- Carries a motor on its machine, closes its front end and holds the front bearing.
- Datum: mounting face; sizes count into the motor.
- Machine: IEC 60072 FT75, with a 60 mm j6 spigot standing 2.5 mm forward, four M5 threads on a 75 mm circle and a 90 mm flange.
- Bearing: sealed, 42 mm outside, from 7 to 19 mm, held axially both ways. A 20 mm shaft passes through.
- Frame: joint face at 28 mm, 88.5 mm bore, four M5 threads 11 mm deep on a 54 mm radius, in line with the flange threads. M5 x 20 screws with 1.2 mm lock washers.
- End windings start at 27 mm, between 26.5 and 39.8 mm from the axis; keep 2.5 mm clear.
- Loads: 206 N across the bearing and 60 N along it, 0.51 N m, and the 4.5 kg motor hanging from the flange.
- Lint and splashes outside.
- Yearly need: 5,000.

This is a cup that opens along the axis, so a plain two-part die casts it in A380. The bearing pocket and frame register are turned in one chucking, which keeps the shaft central in the frame; the spigot follows in a second.

The bearing rests on a floor at 7 mm. A circlip groove, 44.5 mm across and 1.85 mm wide, starts at 19.1 mm and stops it moving back. The hub runs on to 25 mm, leaving 4 mm of metal behind the groove and staying clear of the windings.

The flange threads are 9 mm deep in blind holes, backed by bosses, so no lint enters there. Four ears reach out to the frame screws. At 9 mm thick they leave 20 - 1.2 - 9 = 9.8 mm of screw in the frame's 11 mm thread. Gussets beside the screw heads stiffen the ears, and ribs from hub to bosses carry the bearing load to the flange threads.

The model, in CadQuery:

```python
"""Flange shield."""

import math
import cadquery as cq

FLANGE_D, FLANGE_PCD, FLANGE_RIM = 90, 75, 4
SPIGOT_D, SPIGOT_H = 60, 2.5
FLANGE_TAP, FLANGE_DRILL = 9, 12  # depths of the M5 holes
RECESS_D, RECESS_FLOOR, SHAFT_HOLE_D = 49, 3, 26
CUP_D, BAND_D, BAND_AT, SHIELD_L = 93, 98, 22, 28
EAR_T, EAR_W, EAR_FOOT_W, GUSSET_AT, GUSSET_T = 9, 16, 20, 8, 2.4
SHIELD_WALL, HUB_WALL, RIB_T = 4.5, 4, 2.6
REGISTER_L, REGISTER_WALL, REGISTER_PLAY = 4, 1.75, 0.02  # centres the shield in the frame
LUG_R = 58.5
SCREW_R, SCREWS = 54, 4
FRONT_BORE = 88.5
M5 = 5
M5_CORE = 4.2
M5_CLEAR = 5.5
DRAFT = 2
FRONT_BEARING, FRONT_BEARING_AT = (20, 42, 12, 27), 7  # 6004
BORE_GROOVE_D = 44.5
BORE_GROOVE_W = 1.85
FRONT_HUB_END = 25
POCKET_PLAY = 0.01
CLIP_PLAY = 0.1
FRONT_REGISTER_D, FRONT_INSIDE = FRONT_BORE - REGISTER_PLAY, FRONT_BORE - 2 * REGISTER_WALL
BORE_CLIP_AT = FRONT_BEARING_AT + FRONT_BEARING[2] + CLIP_PLAY


def slope(degrees):
    return math.tan(math.radians(degrees))


def outline(corners):
    """A face from its corners, (x, y) or rounded (x, y, radius)."""
    points = [c[:2] for c in corners]
    face = cq.Sketch().polygon(points + points[:1])
    for x, y, radius in (c for c in corners if len(c) == 3):
        face = face.vertices(cq.selectors.NearestToPointSelector((x, y, 0))).fillet(radius).reset()
    return face


def turned(corners):
    """A body of revolution about z from its (radius, z) corners."""
    return cq.Workplane("XZ").placeSketch(outline(corners)).revolve(360, (0, 0, 0), (0, 1, 0))


def drilled(d, depth, thread, tapped):
    """A blind hole along z with its drill point, and its thread at the major diameter."""
    return turned([
        (0, 0), (thread / 2, 0), (thread / 2, tapped), (d / 2, tapped),
        (d / 2, depth), (0, depth + d / 2 * slope(31))])


def rib(inner, outer, root, top):
    """A drafted radial rib along x."""
    return (
        cq.Workplane("XY", origin=((inner + outer) / 2, 0, root))
        .rect(outer - inner, RIB_T + 0.6)
        .extrude(top - root, taper=DRAFT)
    )


def flange_shield_body():
    pocket, floor, cup = (FRONT_BEARING[1] + POCKET_PLAY) / 2, FRONT_BEARING_AT, CUP_D / 2
    hub_end, inside, back = FRONT_HUB_END, FRONT_INSIDE / 2, SHIELD_L + REGISTER_L
    shield = turned([
        (SHAFT_HOLE_D / 2, RECESS_FLOOR), (RECESS_D / 2 - 0.8, RECESS_FLOOR, 2), (RECESS_D / 2, -SPIGOT_H),
        (SPIGOT_D / 2 - 0.5, -SPIGOT_H), (SPIGOT_D / 2, 0.5 - SPIGOT_H), (SPIGOT_D / 2, 0),
        (FLANGE_D / 2 - 0.4, 0), (FLANGE_D / 2, 0.4), (FLANGE_D / 2, FLANGE_RIM), (cup - 0.4, FLANGE_RIM, 0.5),
        (cup + 0.3, BAND_AT, 0.8), (BAND_D / 2 - 0.3, BAND_AT, 0.8), (BAND_D / 2, SHIELD_L),
        (FRONT_REGISTER_D / 2, SHIELD_L), (FRONT_REGISTER_D / 2, back - 0.5), (FRONT_REGISTER_D / 2 - 0.5, back), (inside, back),
        (inside - 1, SHIELD_WALL, 2), (pocket + HUB_WALL + 0.8, SHIELD_WALL, 2), (pocket + HUB_WALL, hub_end),
        (pocket + 0.5, hub_end), (pocket, hub_end - 0.5), (pocket, floor), (pocket - 3, floor), (pocket - 3, floor - 1),
        (SHAFT_HOLE_D / 2, floor - 1)])

    foot, tip = EAR_FOOT_W / 2 + 0.5, EAR_W / 2
    plan = (
        outline([(inside + 1, -foot), (LUG_R + 1, -tip), (LUG_R + 1, tip), (inside + 1, foot)])
        .circle(LUG_R + 0.3, mode="i")
        .clean()
        .vertices(">X")
        .fillet(1.5)
        .reset()
    )
    ear = cq.Workplane("XY", origin=(0, 0, SHIELD_L)).placeSketch(plan).extrude(-EAR_T, taper=DRAFT)

    low, high = cup - 1.2 - inside - 0.5, SCREW_R - 2.5 - inside - 0.5
    for y in (-1, 1):  # gussets beside the screw head
        gusset = (
            cq.Workplane("XY", origin=(inside + 0.5, y * (EAR_W - 1) / 2, GUSSET_AT))
            .moveTo(low / 2, 0)
            .rect(low, GUSSET_T - 0.8)
            .workplane(offset=SHIELD_L - EAR_T - GUSSET_AT)
            .moveTo(high / 2, 0)
            .rect(high, GUSSET_T)
            .loft()
        )
        ear = ear.union(gusset)

    # boss for a flange thread
    length = inside + 1 - FLANGE_PCD / 2
    boss = (
        cq.Sketch()
        .circle(M5 + 0.3)
        .push([(length / 2, 0)])
        .rect(length, 2 * M5 + 0.6)
        .reset()
        .clean()
    )
    ear = ear.union(
        cq.Workplane("XY", origin=(FLANGE_PCD / 2, 0, SHIELD_WALL - 1))
        .placeSketch(boss)
        .extrude(FLANGE_DRILL - 1, taper=1.5 * DRAFT)
    )
    ear = ear.union(rib(pocket + 2, FLANGE_PCD / 2 - 3, SHIELD_WALL - 1, FLANGE_DRILL))

    for i in range(SCREWS):
        shield = shield.union(ear.rotate((0, 0, 0), (0, 0, 1), i * 360 / SCREWS))
    return shield


groove = cq.Workplane("XY", origin=(0, 0, BORE_CLIP_AT)).circle(BORE_GROOVE_D / 2).extrude(BORE_GROOVE_W)
screw_holes = (
    cq.Workplane("XY")
    .polarArray(SCREW_R, 0, 360, SCREWS)
    .circle(M5_CLEAR / 2)
    .extrude(SHIELD_L)
)
thread = drilled(M5_CORE, FLANGE_DRILL, M5, FLANGE_TAP).val()
flange_holes = (
    cq.Workplane("XY")
    .polarArray(FLANGE_PCD / 2, 0, 360, SCREWS)
    .eachpoint(lambda loc: thread.moved(loc))
)

result = flange_shield_body().cut(groove).cut(screw_holes).cut(flange_holes)
```
